A small outward-opening door in a bird cage's side carries a food cup. This part is the bottom edge of the left door and, turned over, the top edge of the right one: 40,000 a year. Put the datum on the hinge, a fixed 3 mm upright. The fixed bar at the latch side is another 3 mm upright, 153 mm away. Eight 2 mm door bars, from 17 to 136 mm from the hinge at 17 mm pitch, fix to the part's inner side. As a bottom edge, it has a level 3 mm wall wire beneath it that must carry the door's weight, yet the door must swing over that wire with at least 2 mm to spare before it sags. At the top, the wall wire is 8 mm beyond the door's edge. Door and full cup weigh about 7 N. The door must not swing inward. All is painted.

One 3 mm mild steel wire can be edge, hinge and stop together. At the hinge it curls into an eye with a 4 mm hole, which gives the 3 mm upright 0.5 mm all round for powder. The eye is bent open, closed round the upright, and then coated.

The eye has to sit on the wall wire while the door's edge swings clear of it. So the rail steps 2.5 mm between the last door bar and the eye, and the edge clears the wire by that much. The 7 N acting over the 17 mm from that bar to the hinge gives 119 N·mm, or 45 MPa.

At the latch side the wire runs 6 mm past the fixed bar's centre and turns back in a U 11 mm high. The U lies outside the bar, so the door cannot go inward. Its return leg reaches back over the last two door bars and is welded to them.

The model, in FreeCAD:

```python
"""Feeder rail B."""

import FreeCAD as App
import Part
from FreeCAD import Vector
from math import atan2, cos, radians, sin, tan

BAR = 2
RAIL = 3
PITCH = 17
PLAY = 0.5                              # in eyes, with room for the powder coat
RAIL_BEND = 4
RAIL_EYE = RAIL + PLAY
EYE_TAIL = RAIL / 2                     # closes an eye, so that no claw catches in it
GRID = [(n - 12.5) * PITCH for n in range(26)]
FEED_KEEPER, FEED_HINGE = GRID[14], GRID[23]
SILL_GAP = 2.5                          # a door swings clear of its sill, though it sags in its eyes
FEED_LOOP = 11
LOOP_LEG = 46
LOOP_LAP = 6
JOGGLE = 9

span = FEED_HINGE - FEED_KEEPER
loop = FEED_LOOP
tip = -span - LOOP_LAP

# The step in the rail, between the door's last bar and its eye
step_start, step_end = -2 * JOGGLE + BAR, -JOGGLE + BAR
slope = atan2(SILL_GAP, step_end - step_start)
setback = RAIL_BEND * tan(slope / 2)
dx, dz = setback * cos(slope), setback * sin(slope)
mid_dx, mid_dz = RAIL_BEND * sin(slope / 2), RAIL_BEND * (1 - cos(slope / 2))


def rail_point(x, z):
    return Vector(x, -RAIL_EYE, z)


def eye_point(x, y):
    return Vector(x, y, -SILL_GAP)


start = rail_point(tip + LOOP_LEG, loop)
loop_top = rail_point(tip + loop / 2, loop)
loop_bottom = rail_point(tip + loop / 2, 0)
bend_1_start = rail_point(step_start - setback, 0)
bend_1_mid = rail_point(step_start - setback + mid_dx, -mid_dz)
bend_1_end = rail_point(step_start + dx, -dz)
bend_2_start = rail_point(step_end - dx, -SILL_GAP + dz)
bend_2_mid = rail_point(step_end + setback - mid_dx, -SILL_GAP + mid_dz)
bend_2_end = rail_point(step_end + setback, -SILL_GAP)
eye_start = eye_point(0, -RAIL_EYE)
eye_end = eye_point(-RAIL_EYE, 0)

rail = [
    Part.LineSegment(start, loop_top),
    Part.Arc(loop_top, rail_point(tip, loop / 2), loop_bottom),
    Part.LineSegment(loop_bottom, bend_1_start),
    Part.Arc(bend_1_start, bend_1_mid, bend_1_end),
    Part.LineSegment(bend_1_end, bend_2_start),
    Part.Arc(bend_2_start, bend_2_mid, bend_2_end),
    Part.LineSegment(bend_2_end, eye_start),
]

# A three-quarter curl with a short tail
eye = [
    Part.Arc(
        eye_start,
        eye_point(RAIL_EYE * cos(radians(45)), RAIL_EYE * sin(radians(45))),
        eye_end,
    ),
    Part.LineSegment(eye_end, eye_point(-RAIL_EYE, -EYE_TAIL)),
]

centre_line = Part.Wire([curve.toShape() for curve in rail + eye])

profile = Part.Wire([Part.makeCircle(RAIL / 2, start, Vector(1, 0, 0))])
result = centre_line.makePipeShell([profile], True, False)
Part.show(result)
```
